- Three a year, for the graded settings of a kitchen machine.
- Job: turn a potentiometer through 300° with two fingers and show where it points.
- Datum: the panel's front face, on the shaft's axis.
- Shaft: 6 mm, ends 11 mm above the face. A flat, 4.5 mm across, runs from 4 to 11 mm. At mid-turn it faces straight down, away from the middle scale mark.
- Below it are a panel nut, 10 mm across flats and 2 mm high, and a bush that ends at 2.2 mm.
- Scale marks begin 7.5 mm from the axis and must stay visible.
- Neighbouring shafts are 29 mm apart.
- Torque: about 10 mN m. The knob must not slip or pull off, and must come off for service.
- Greasy or wet fingers, frequent wiping.

Wet fingers and wiping suit bare metal, and a round knob with a blind bore is a lathe job, so it is turned from aluminium 6061-T6 bar.

A diameter of 11 mm leaves 2 mm to the scale marks and 18 mm between knobs for fingertips. The underside sits 2.5 mm above the panel and clears the nut by 0.5 mm. From there the knob is 11.5 mm high.

The bore is reamed to 6 mm, 8.5 mm deep, which takes the shaft to its end. The drill's point goes further and still leaves 1.3 mm of roof.

An M2 set screw bears on the flat, 4.5 mm above the underside. The wall there is 2.5 mm, about six threads. A 4 mm screw reaches from the flat just to the outside. The index line, 1 mm wide, is milled on the side opposite the screw. The top edge has a 0.6 mm chamfer.

CAD program (FreeCAD, mm):

```python
"""Small knob. z = 0 is its underside, 2.5 mm above the panel's front face; the index line points to +y."""

import math
import FreeCAD as App
import Part
from FreeCAD import Vector

SHAFT_D = 6
MARK_W = 1
MARK_DEEP = 0.3
KNOB_D = 11
KNOB_H = 11.5
KNOB_DEEP = 8.5
KNOB_EDGE = 0.6
KNOB_SCREW = (2, 4)
KNOB_SCREW_Z = 4.5
KNOB_MARK = (1, 6)
BREAK, REAM_STOCK, REAM_RUN, DRILL_POINT = 0.3, 0.2, 0.5, 140  # lead-ins, and the drilled hole ahead of a reamer


def turned(*points):
    """Revolves a half section (radius, z) about z."""
    section = [Vector(r, 0, z) for r, z in points]
    face = Part.Face(Part.makePolygon(section + section[:1]))
    return face.revolve(Vector(0, 0, 0), Vector(0, 0, 1), 360)


def pilot(d, depth):
    """Diameter, depth and point of the drilled hole ahead of a reamer."""
    drill = round(d - REAM_STOCK, 2)
    return drill, depth + REAM_RUN, depth + REAM_RUN + drill / 2 / math.tan(math.radians(DRILL_POINT / 2))


def reamed(d, depth, mouth=0.0):
    """A blind hole up from z = mouth, with its lead-in and the drill's point."""
    drill, deep, tip = pilot(d, depth)
    return turned((0, mouth), (d / 2 + BREAK, mouth), (d / 2, mouth + BREAK), (d / 2, depth), (drill / 2, depth), (drill / 2, deep), (0, tip))


def index_line(ends, top):
    r = MARK_W / 2
    z = top - MARK_DEEP
    y0, y1 = ends
    edges = [
        Part.Arc(Vector(-r, y0, z), Vector(0, y0 - r, z), Vector(r, y0, z)).toShape(),
        Part.LineSegment(Vector(r, y0, z), Vector(r, y1, z)).toShape(),
        Part.Arc(Vector(r, y1, z), Vector(0, y1 + r, z), Vector(-r, y1, z)).toShape(),
        Part.LineSegment(Vector(-r, y1, z), Vector(-r, y0, z)).toShape(),
    ]
    return Part.Face(Part.Wire(edges)).extrude(Vector(0, 0, MARK_DEEP))


knob = turned(
    (0, 0),
    (KNOB_D / 2 - BREAK, 0),
    (KNOB_D / 2, BREAK),
    (KNOB_D / 2, KNOB_H - KNOB_EDGE),
    (KNOB_D / 2 - KNOB_EDGE, KNOB_H),
    (0, KNOB_H),
)
knob = knob.cut(index_line(KNOB_MARK, KNOB_H))
# bore for a 6 mm D shaft, and the set screw opposite the index line
knob = knob.cut(reamed(SHAFT_D, KNOB_DEEP))
knob = knob.cut(Part.makeCylinder(KNOB_SCREW[0] / 2, KNOB_D / 2, Vector(0, -KNOB_D / 2, KNOB_SCREW_Z), Vector(0, 1, 0)))

result = knob.removeSplitter()
Part.show(result)
```
